Drawn out of a tool chest's rim, this handle lets one person lift one end and tow 42 kg; it must bear 250 N upward or outward at the middle of its crossbar. Measured from the crossbar when drawn out, its two legs, 296 mm apart, run in 17 mm guides whose mouths are at 335 mm, and rest in cradles from 464 to 490 mm; a bought 4 mm cross pin behind each cradle stops the pull, and a bought 6 mm snap button ahead of the front one springs out downward to stop the push. The legs slide home by 251 mm until they meet webs that allow them 522 mm of length, and the crossbar carries a 210 mm grip; 100,000 a year, for wet sites.

Each leg takes half the lift, so at the guide's mouth it bends with 125 x 335 = 42,000 N·mm. A 16 x 1.5 mm tube of S355 has a section modulus of 227 mm³ and sees 185 MPa, about half its yield. In a 17 mm guide it has 0.5 mm of play all round, which leaves room for the powder coat.

One tube with two bends makes the whole U. The 40 mm bend radius, 2.5 diameters, bends without collapsing the tube and leaves 216 mm of straight crossbar for the grip.

The cross holes for the stop pins are at 492 mm, just behind the cradles. The front leg has a 6.3 mm hole in its underside at 461 mm for the button. Both lie far from the mouth, where the bending is greatest. The legs are 521.7 mm long, and their ends are chamfered by 0.8 mm to enter the guides.

CAD program (FreeCAD, mm):

```python
"""Handle."""

import math

import FreeCAD as App
import Part
from FreeCAD import Vector

SIDES = (-1, 1)
END_RIM_X = 309
WEB_XS = (175, 260)
CRADLE_X = -134
TUBE_D = 16
TUBE_WALL = 1.5
HANDLE_X = -598
HANDLE_Y = 148
HANDLE_R = 40
GRIP_D = 26
FINGER_ROOM = 25  # behind the stowed grip
STROKE = -HANDLE_X - END_RIM_X - GRIP_D / 2 - FINGER_ROOM
STOP_D = 4
STOP_X = -106
LEG_EDGE = 0.8
BUTTON_D = 6
BUTTON_HOLE = 6.3
BUTTON_X = CRADLE_X - BUTTON_D / 2 - 0.3
LEG_L = WEB_XS[0] - 0.3 - STROKE - HANDLE_X  # pushed home, the legs meet the webs at the wheel end

bend_y = HANDLE_Y - HANDLE_R
mid = HANDLE_R * math.sqrt(0.5)
path = Part.Wire([
    Part.makeLine(Vector(LEG_L, HANDLE_Y, 0), Vector(HANDLE_R, HANDLE_Y, 0)),
    Part.Arc(
        Vector(HANDLE_R, HANDLE_Y, 0),
        Vector(HANDLE_R - mid, bend_y + mid, 0),
        Vector(0, bend_y, 0),
    ).toShape(),
    Part.makeLine(Vector(0, bend_y, 0), Vector(0, -bend_y, 0)),
    Part.Arc(
        Vector(0, -bend_y, 0),
        Vector(HANDLE_R - mid, -bend_y - mid, 0),
        Vector(HANDLE_R, -HANDLE_Y, 0),
    ).toShape(),
    Part.makeLine(Vector(HANDLE_R, -HANDLE_Y, 0), Vector(LEG_L, -HANDLE_Y, 0)),
])


def sweep_circle(radius):
    profile = Part.Wire(Part.makeCircle(radius, Vector(LEG_L, HANDLE_Y, 0), Vector(1, 0, 0)))
    return path.makePipeShell([profile], True, False, 1)


handle = sweep_circle(TUBE_D / 2)
leg_ends = [e for e in handle.Edges if e.BoundBox.XMin > LEG_L - 0.01]
handle = handle.makeChamfer(LEG_EDGE, leg_ends)
handle = handle.cut(sweep_circle(TUBE_D / 2 - TUBE_WALL))

# for the stop pins
stop_holes = [
    Part.makeCylinder(STOP_D / 2, 2 * TUBE_D, Vector(STOP_X - HANDLE_X, side * HANDLE_Y, -TUBE_D))
    for side in SIDES
]

# for the snap button
button_hole = Part.makeCylinder(
    BUTTON_HOLE / 2, TUBE_D, Vector(BUTTON_X - HANDLE_X, -HANDLE_Y, -TUBE_D)
)

result = handle.cut(stop_holes + [button_hole])
Part.show(result)
```
